This is the outer side of a welded rover hull, and it carries three wheel axles. Measure x from the middle axle, rearward positive, and z from the ground.

It closes the edge of a folded floor plate whose outer skin runs from x −485 to +465 and from z 98 up to a rim at z 258. The lower corners are cut off by 50 mm at 45°, with 16 mm outside radii.

Three rings of 114 mm are welded on its outside, at (−400.6, 173.5), (0, 185.5) and (400.6, 173.5). A 76 mm cylinder, located by the ring, passes through each. Two 35 mm blanking grommets, for chain service, sit at (±189.4, 139.5). A motor's fixing screw is also driven through the front hole.

Chain pull at one ring reaches 6.5 kN fore and aft, and acts 24.5 mm inboard of the wall's mid-plane. Expect mud, water and stones. One drawing should serve both sides. We need 100 a year.

The wall has to close the hull and pass the axle loads from the rings into floor and rim. I cut it from 6 mm 5052 sheet, which welds well and resists wet ground. Laser cutting gives the whole outline and all five holes in one step, with no bends.

The outline follows the floor's outer skin exactly, so the weld runs along one even edge. The three axle holes are 77 mm, half a millimetre clear of the cylinder all round. Welding will move the plate, so the fit belongs in the rings, not here.

At a front or rear hole, 83 mm of plate height remains in all. Even the full 6.5 kN across that section is 6,500 / (83 × 6) = 13 MPa.

The pull also tilts the ring, with 6,500 × 24.5 = 159,000 N mm, and that weighs more. I take the ring as a stiff boss in a round plate, 160 mm across and simply supported: 0.69 × 159,000 / (80 × 6²) = 38 MPa of bending beside the ring. Together that is about 51 MPa, where welded 5052 yields at about 65. The wall holds the chain pull, but with only a fifth in hand. Wheel loads come on top and are not in this sum, so drive the first hull hard on rough ground, and check the plate round the rings for set and cracks before cutting the rest.

All five holes go straight through and have the same places on both sides of the hull, so the same flat piece fits left and right. It is powder coated with the finished hull.

The part in build123d (millimetres):

```python
"""Side wall, lying flat: y is the height above the ground, and z runs through the plate."""

import math
from build123d import *

TYRE_D = 355
AXLE_Z = TYRE_D / 2
CHAIN_PITCH = 12.7  # ISO 606 08B-1
AXLE_PITCH = 31 * CHAIN_PITCH
FRONT_X = -485
REAR_X = 465
FLOOR_Z, NOSE, HULL_T, HULL_BEND = 98, 50, 6, 10  # the belly is the skid plate
FRAME_Z = 258
WALL_BORE = 77
PLUG_HOLE = 35
ECCENTRIC, AXLE_TURNS = 8, (30, -90, 150)  # where the front, middle and rear axle stand from their pad's centre, with new chains
PRIMARY_SPAN = {-1: 140.3, 1: 268.6}  # 42 and 62 links
MOTOR_X = {s: span - AXLE_PITCH for s, span in PRIMARY_SPAN.items()}
PLATE_EAR_SCREW = (64, -38)
OIL_PORTS = [(s * (MOTOR_X[-1] + PLATE_EAR_SCREW[0]), AXLE_Z + PLATE_EAR_SCREW[1]) for s in (-1, 1)]  # between the tyres; the front one faces a motor's fixing screw
AXLES = (-AXLE_PITCH, 0, AXLE_PITCH)


def polar(r, angle):
    return (r * math.cos(math.radians(angle)), r * math.sin(math.radians(angle)))


PADS = [(x - polar(ECCENTRIC, turn)[0], AXLE_Z - polar(ECCENTRIC, turn)[1]) for x, turn in zip(AXLES, AXLE_TURNS)]


def hull_profile(inset, top):
    """The hull from the side, in x and height, inset from its outer skin."""
    front, rear, floor = FRONT_X + inset, REAR_X - inset, FLOOR_Z + inset
    nose = NOSE - inset * (1 - math.tan(math.radians(22.5)))
    with BuildSketch() as profile:
        Polygon((front, top), (front, floor + nose), (front + nose, floor), (rear - nose, floor), (rear, floor + nose), (rear, top), align=None)
        fillet(profile.vertices().filter_by(lambda v: v.Y < top - 1), HULL_BEND + HULL_T - inset)
    return profile.sketch


outline = hull_profile(0, FRAME_Z)
with BuildPart() as wall:
    with BuildSketch():
        add(outline)
        with Locations(*PADS):
            Circle(WALL_BORE / 2, mode=Mode.SUBTRACT)
        with Locations(*OIL_PORTS):  # to oil the chains and feel their slack
            Circle(PLUG_HOLE / 2, mode=Mode.SUBTRACT)
    extrude(amount=HULL_T)

result = wall.part
```
